Gas at up to 0.8 kPa must not leak past the inner door of a glove-box airlock, which shuts against a flat wall round an opening with corners, in mm from the lowest front one, at (0, 0), (154, 0), (154, 181), (50, 181), (50, 105) and (0, 30), rounded to 3.2, 3.2, 10, 10, 20 and 20. The shut door stops 4 mm from the wall; a 10 mm wide channel, 2 mm deep, runs round it with a 1 mm rib in its middle, level with the door's face and 4.5 mm outside the opening's edge. The hinge axis is at 180 mm across, its friction takes 2 N m, and a hand at 56 mm should need no more than 50 N; 150 doors a year, in humid air at up to 45 °C.

The hand force decides how soft this seal must be. I choose closed-cell sponge, 6 mm thick, stuck to the wall with adhesive film. The rib stops 4 mm from the wall, so it sinks in by 2 mm, one third.

At that squeeze the sponge bears about 16 kPa over the rib and a little beside it: 651 x 3.4 x 0.016 = 35 N. This acts 91 mm from the hinge, and the hand 124 mm from it. With the hinges' 2 N m the hand needs (35 x 91 + 2000) / 124 = 42 N. The sponge's real stiffness must be tested.

The band is 8 mm wide. It fits the 10 mm channel with 1 mm at each side, gives the rib 3.5 mm of sponge on either side, and stays 0.5 mm back from the opening.

A steel-rule die cuts the loop in one piece, so there is no joint to leak.

CAD program (FreeCAD, mm):

```python
"""Inner seal. x runs back and y up; the opening's lowest front corner is at (74, 95), and the wall's face at z = 6."""

import FreeCAD as App
import Part
from FreeCAD import Vector

CUTTER_R = 3.2  # inside corners
SEAL_W = 8
SPONGE = 6
LOCK_Z = (95, 282)
HATCH = [(74, LOCK_Z[0], CUTTER_R), (228, LOCK_Z[0], CUTTER_R), (228, 276, 10), (124, 276, 10), (124, 200, 20), (74, 125, 20)]
INNER_SEAL = 4.5


def rounded(line, w, by=0):
    """A prism on a line of rounded corners, grown all round by so much."""
    up = Vector(0, 0, 1)
    points = [Vector(x, y, w[0]) for x, y, _ in line]
    arcs = []
    for i, (x, y, r) in enumerate(line):
        before = (points[i] - points[i - 1]).normalize()
        after = (points[(i + 1) % len(points)] - points[i]).normalize()
        # outward normals of the two sides, for a counterclockwise line
        n1 = before.cross(up)
        n2 = after.cross(up)
        if before.cross(after).z < 0:
            r = -r  # the corner points inwards
        centre = points[i] - (n1 + n2) * (r / (1 + n1.dot(n2)))
        middle = (n1 + n2).normalize()
        arcs.append([centre + n * (r + by) for n in (n1, middle, n2)])

    edges = []
    for i, arc in enumerate(arcs):
        edges.append(Part.LineSegment(arcs[i - 1][2], arc[0]).toShape())
        edges.append(Part.Arc(*arc).toShape())
    return Part.Face(Part.Wire(edges)).extrude(Vector(0, 0, w[1] - w[0]))


def band(line, by, width, w):
    """A closed band along a sealing line."""
    return rounded(line, w, by + width / 2).cut(rounded(line, w, by - width / 2))


line = HATCH
by = INNER_SEAL

result = band(line, by, SEAL_W, (0, SPONGE))
Part.show(result)
```
